This is the housing at the end of a model helicopter's tail boom. Datum: where boom and tail shaft axes cross; x to the rear, y to the right along the shaft, z up, in mm.

- Boom: 11 tube, ending at x -7.1. A belt runs inside it. The housing must slide 1.5 forward to lay the belt, then be drawn back and locked.
- Shaft: 3, in two flanged bearings 3 x 6 x 2.5 (flange 7.2 x 0.6). Between them sits a pulley, 9.5 across, from y -5.9 to 2.9.
- Fin: 1.5 plate against the left side at y -8.5; 2.2 holes at x -8.3, z 8.3 and -3.5.
- Pitch lever: pivots on an upright M2 axis at x -11.5, y 12.4; the washer above it ends at z -7.5. Turning links pass beyond y 15.4.

Loads: 1.8 N thrust, about 10 N belt pull, 35 N on the lever's pivot at servo stall. 1,000 a year.

Boom, shaft and pivot must stay square to each other, so one piece of 6061-T6 holds all three, milled from five sides.

The boom's bore is 11.03 mm and 9.4 mm long. The tube fills 7.9 mm of it, which leaves the case the needed 1.5 mm to go forward. A 0.5 mm saw slit above the bore lets it clamp. The pinch screw runs through the fin's upper hole, so one M2 screw clamps the fin and locks the belt's tension; a second keeps the fin from turning. Slip under belt pull is to be tested.

Two cheeks, each 2 mm thick, carry the bearings with their flanges inside; the pulley has 0.1 mm of end play. The seats are 6.03 mm for bonding, as no press tool reaches between the cheeks.

A lug 7 mm wide and 3 mm thick takes the lever's M2 screw. It ends at y 14.7, short of the turning links.

The model, in FreeCAD:

```python
"""Tail case. About the tail shaft: a clamp for the boom, two cheeks for the bearings, and a lug for the bellcrank."""

import math

import FreeCAD as App
import Part
from FreeCAD import Vector

X = Vector(1, 0, 0)
Y = Vector(0, 1, 0)
Z = Vector(0, 0, 1)
M1_6 = 1.6
M2 = 2
M3 = 3
CLEAR = {M1_6: 1.8, M2: 2.2, M3: 3.2}
SAW_SLIT = 0.5
LEAD_IN = 0.3
SLIP = 0.03
BOND = 0.03
BEARINGS = {"MR74": (4, 7, 2.5, 0), "MF74": (4, 7, 2.5, 8.2), "MR84": (4, 8, 3, 0), "MF84": (4, 8, 3, 9.2), "MR63": (3, 6, 2.5, 0), "MF63": (3, 6, 2.5, 7.2), "682": (2, 5, 1.5, 0), "6700": (10, 15, 4, 0)}
FLANGE_T = 0.6
BONDED = {size: outside + BOND for size, (_, outside, _, _) in BEARINGS.items()}  # in thin plate, where no ram reaches, or where the ring is pushed both ways
MODULE = 0.5
TAIL_TEETH = 88
LAY_TEETH = 18
LAY_X = MODULE * (TAIL_TEETH + LAY_TEETH) / 2
PULLEY_TEETH = 12
PULLEY_BELOW = 5.9
PULLEY_ABOVE = 2.9
BELT_TEETH = 394
BELT_PITCH = 2.032
BOOM_D = 11
BOOM_FRONT = 47.5
BOOM_L = 360
BOOM_BORE, BOOM_BACK = BOOM_D + SLIP, BOOM_FRONT + BOOM_L
RING_D = 14
TAIL_X = round(LAY_X + (BELT_TEETH - PULLEY_TEETH) * BELT_PITCH / 2, 1)
BELT_SLACK = 1.5  # the tail case is pushed this far forward to lay the belt, then drawn back and pinched
CASE_FRONT, CASE_LEFT, CASE_RIGHT, CASE_BOTTOM = -15, -8.5, 7, -7.5
FIN_SCREWS = [(-8.3, 8.3), (-8.3, -3.5)]
SLIDER_Y = 12.4
CRANK_REACH = 11.5
CRANK_LUG_END = SLIDER_Y + 2.3  # the bellcrank's lug ends short of the turning links
YZ = App.Rotation(Vector(1, 1, 1), 120)
XZ = App.Rotation(X, 90)


def outline(*corners):
    """A flat face through corners (x, y) or (x, y, radius)."""
    points = [Vector(c[0], c[1], 0) for c in corners]
    bends = []
    for i, corner in enumerate(corners):
        at = points[i]
        if len(corner) < 3:
            bends.append([at])
            continue
        radius = corner[2]
        before = (points[i - 1] - at).normalize()
        after = (points[(i + 1) % len(points)] - at).normalize()
        half = before.getAngle(after) / 2
        start = at + before * (radius / math.tan(half))
        end = at + after * (radius / math.tan(half))
        middle = at + (before + after).normalize() * (radius / math.sin(half) - radius)
        bends.append([start, middle, end])
    edges = []
    for i, bend in enumerate(bends):
        edges.append(Part.LineSegment(bends[i - 1][-1], bend[0]).toShape())
        if len(bend) > 1:
            edges.append(Part.Arc(*bend).toShape())
    return Part.Face(Part.Wire(edges))


def placed(face, at, rotation):
    return face.transformed(App.Placement(at, rotation).toMatrix())


def hole(at, into, d, depth):
    return Part.makeCylinder(d / 2, depth, at, into)


def lead_in(at, into, d, size=LEAD_IN):
    """The chamfer at a bore's mouth."""
    return Part.makeCone(d / 2 + size, d / 2 - size, 2 * size, at, into)


def ring_and_foot(radius):
    """The nose's face: the ring about the boom, and its foot, with the inside corner between them round."""
    ring, right, foot_top = RING_D / 2, CASE_RIGHT + 3, CASE_BOTTOM + 3
    height = foot_top + radius
    center = Vector(math.sqrt((ring + radius) ** 2 - height ** 2), height, 0)
    on_foot = Vector(center.x, foot_top, 0)
    on_ring = center * (ring / (ring + radius))
    middle = center + ((on_foot - center) + (on_ring - center)).normalize() * radius
    ring_bottom = Vector(0, -ring, 0)
    foot = Part.makePolygon([ring_bottom, Vector(0, CASE_BOTTOM, 0), Vector(right, CASE_BOTTOM, 0), Vector(right, foot_top, 0), on_foot])
    corner = Part.Arc(on_foot, middle, on_ring).toShape()
    around = Part.Arc(on_ring, Vector(-ring, 0, 0), ring_bottom).toShape()
    return Part.Face(Part.Wire(foot.Edges + [corner, around]))


CHEEK_LEFT, CHEEK_RIGHT = -PULLEY_BELOW - FLANGE_T, PULLEY_ABOVE + FLANGE_T + 0.1  # the pulley has end play
CASE_SLIT_Y, CASE_FLOOR = -2, BOOM_BACK + BELT_SLACK - TAIL_X

back, block, top = CASE_FLOOR, -11, 11
nose = placed(ring_and_foot(1.6), X * CASE_FRONT, YZ).extrude(X * (block - CASE_FRONT))
body = outline((CASE_LEFT, CASE_BOTTOM, 1), (CASE_RIGHT, CASE_BOTTOM), (CASE_RIGHT, 7, 1), (2.5, 7, 1.6), (2.5, top, 1), (CASE_LEFT, top, 1))
body = placed(body, X * block, YZ).extrude(X * (back - block))
cheeks = []
for y, high in ((CASE_LEFT, top), (CHEEK_RIGHT, 7)):
    cheek = outline((back, CASE_BOTTOM), (6.2, -5.2, 5.5), (6.2, 4.6, 5.5), (back, high))
    cheeks.append(placed(cheek, Y * y, XZ).extrude(Y * (CHEEK_LEFT - CASE_LEFT)))
lug = outline((CASE_FRONT, 0), (-8, 0), (-8, CRANK_LUG_END, 2.5), (CASE_FRONT, CRANK_LUG_END, 2.5))
lug = lug.translated(Z * CASE_BOTTOM).extrude(Z * 3)
lug = lug.cut(hole(Vector(-CRANK_REACH, SLIDER_Y, CASE_BOTTOM - 1), Z, M2, 5))

case = body
for piece in [nose] + cheeks + [lug]:
    case = case.fuse(piece).removeSplitter()

cuts = [
    hole(Vector(CASE_FRONT, 0, 0), X, BOOM_BORE, back - CASE_FRONT),
    lead_in(Vector(CASE_FRONT, 0, 0), X, BOOM_BORE),
    hole(Vector(0, CASE_LEFT, 0), Y, BONDED["MF63"], CASE_RIGHT - CASE_LEFT),
]
for y, into in ((CHEEK_LEFT, -Y), (CHEEK_RIGHT, Y)):
    cuts.append(lead_in(Vector(0, y, 0), into, BONDED["MF63"]))
cuts.append(Part.makeBox(12, SAW_SLIT, 12, Vector(back - 12, CASE_SLIT_Y - SAW_SLIT / 2, 0)))
(x, upper), (_, lower) = FIN_SCREWS
cuts.append(hole(Vector(x, CASE_SLIT_Y, upper), -Y, CLEAR[M2], 8))
cuts.append(hole(Vector(x, CASE_SLIT_Y, upper), Y, M2, 7))
cuts.append(hole(Vector(x, CASE_LEFT, lower), Y, M2, 6))
for tool in cuts:
    case = case.cut(tool)

result = case.removeSplitter()
Part.show(result)
```
